- Heats and cools sixteen 0.2 ml sample tubes, 2 x 8 on a 9 mm grid, between 4 and 99 C. Peak heating: 5 C/s from 120 W.
- Datum: centre of the underside. Sizes in mm.
- Tubes: 17 degree cone, 5.7 at the mouth, 10.5 deep. Each cap is pressed with up to 8 N.
- Peltier module below: 17 x 72, with 4.5 holes on its long centre line, 18 either side. Through a graphite pad it needs about 1 MPa on 1,192 mm².
- A second block stands beside it, centred 18 away, at up to 10 C difference. The tube grid continues across both.
- Silicone gasket: opening 15.6 x 69.6, gripping the sides from 2.5 to 8 up.
- At one end: a temperature probe, 1.2 thick, 7 deep, and a thermal fuse, 5.2 wide and 2.3 high.
- Condensation, spills and 70% ethanol.
- 15,000 a year.

Heating at 5 C/s with 120 W allows 120 / 5 = 24 J/K, or about 27 g of aluminium. That weight drives the shape. The block is milled from 6061-T6, which conducts well and holds threads, and is anodised against water and ethanol.

The body is 16 x 70 x 12 mm, with 1.5 mm left under the wells. Slots 2 mm wide and 4 mm deep between the wells remove 3.6 g, which saves 3.6 x 0.9 x 5 = 16 W at the peak. They stop 8 mm up, so the gasket below them grips an unbroken wall.

A flange of 17 x 73 mm, 2.5 mm thick, covers the whole Peltier module. Its end takes the probe in a 1.3 mm hole and the fuse on its face. It leaves 1 mm to the next block, so no metal joins the two temperatures.

Two M3 threads on the centre line, 5.8 mm deep, pull the block down. They lie midway between four wells, with nearly 3 mm of metal to each.

The part in CadQuery (millimetres):

```python
"""Well block. One zone of 2 x 8 wells; two stand side by side in a bay, and no metal joins them."""

from math import radians, tan
import cadquery as cq

PITCH, WELL_MOUTH, WELL_DEPTH, WELL_ANGLE = 9, 5.7, 10.5, 17  # 0.2 ml PCR tubes, strips and plates on the 9 mm grid
ZONE_WELLS = [(PITCH * (i - 0.5), PITCH * (j - 3.5)) for i in range(2) for j in range(8)]
BLOCK_SLOT, SLOT_DEPTH, BLOCK_FLANGE = 2, 4, (17, 73, 2.5)
BLOCK = (2 * PITCH - BLOCK_SLOT, 8 * PITCH - BLOCK_SLOT, 12)
SENSOR = (1.2, 7)
ZONE_SCREWS = [(0, -2 * PITCH), (0, 2 * PITCH)]
CLAMP_THREAD = 5.8


def slope(degrees):
    return tan(radians(degrees))


well = cq.Solid.makeCone(WELL_MOUTH / 2 - WELL_DEPTH * slope(WELL_ANGLE / 2), WELL_MOUTH / 2, WELL_DEPTH)
wells = (
    cq.Workplane("XY", origin=(0, 0, BLOCK[2] - WELL_DEPTH))
    .pushPoints(ZONE_WELLS)
    .eachpoint(lambda loc: well.moved(loc))
)

block = (
    cq.Workplane("XY")
    .box(*BLOCK_FLANGE, centered=(True, True, False))
    .union(cq.Workplane("XY").box(*BLOCK, centered=(True, True, False)))
    .copyWorkplane(cq.Workplane("XY", origin=(0, 0, BLOCK[2])))
    .rect(BLOCK_SLOT, BLOCK[1])
    .cutBlind(-SLOT_DEPTH)
    .copyWorkplane(cq.Workplane("XY", origin=(0, 0, BLOCK[2])))
    .rarray(1, PITCH, 1, 7)
    .rect(BLOCK[0], BLOCK_SLOT)
    .cutBlind(-SLOT_DEPTH)
    .cut(wells)
    .copyWorkplane(cq.Workplane("XY"))
    .pushPoints(ZONE_SCREWS)
    .circle(3 / 2)
    .cutBlind(CLAMP_THREAD)
    .copyWorkplane(cq.Workplane("XZ", origin=(0, BLOCK_FLANGE[1] / 2, BLOCK_FLANGE[2] / 2)))
    .circle(SENSOR[0] / 2 + 0.05)  # thermistor well
    .cutBlind(SENSOR[1])
)

result = block
```
